Each joint of a crawler chain turns on a 19 mm pin, and this part is the sleeve between the pin and the sprocket. Measured from the chain's centre line, it is held in two link leaves, 19 to 31 mm out on each side, with 29 mm bores. The neighbouring link's leaves begin at 32 mm, and lip seals set in them must run on the sleeve's ends to keep grease in. The sprocket's rim is 28 mm wide, with gaps of 15.5 mm radius. The joint swings 34° at the sprocket under up to 14.2 kN of drive pull, and a jammed stone raises the chain's pull to 23.5 kN. Grit gets everywhere. 9,600 pieces a year.

The outside is worn by sprocket teeth, the bore by the pin and the ends by the seals, while the core has to take shocks. Case-hardened 16MnCr5 suits all of these: a hard skin over a tough middle. The piece is turned from bar, drilled and reamed, hardened, and ground outside.

It is 63 mm long, so each end stands 0.5 mm proud of its link for the seal to run on, and 0.5 mm remains before the next link. The outside is 29.07 mm, a press fit in the links, with a slim lead at both ends.

The 19.3 mm bore leaves room for a film of grease round the pin. Under 23.5 kN the pin presses with 23,500 / (19 × 63) = 20 MPa.

The wall is nearly 5 mm. If one sleeve takes the full drive pull between its leaves, it bends by about 128 Nm, or 66 MPa.

The model, in FreeCAD:

```python
"""Track bushing."""

import FreeCAD as App
import Part
from FreeCAD import Vector

BUSHING_D, BUSHING_BORE, BUSHING_L, BUSHING_PRESS = 29, 19.3, 63, 0.07  # packed with grease


def half_section(points):
    """Radius and height of a piece that is round about z."""
    corners = [Vector(r, 0, z) for r, z in points]
    return Part.Face(Part.makePolygon([*corners, corners[0]]))


def both_ends(points):
    """Adds the mirror image, in the second coordinate, of a run of points."""
    return [*points, *[(a, -b) for a, b in reversed(points)]]


BUSHING_OUTSIDE = [((BUSHING_D + BUSHING_PRESS) / 2 - 0.6, BUSHING_L / 2), ((BUSHING_D + BUSHING_PRESS) / 2, BUSHING_L / 2 - 1.5)]

bushing = half_section(both_ends([(BUSHING_BORE / 2, BUSHING_L / 2), *BUSHING_OUTSIDE])).revolve(Vector(0, 0, 0), Vector(0, 0, 1), 360)

result = bushing
Part.show(result)
```
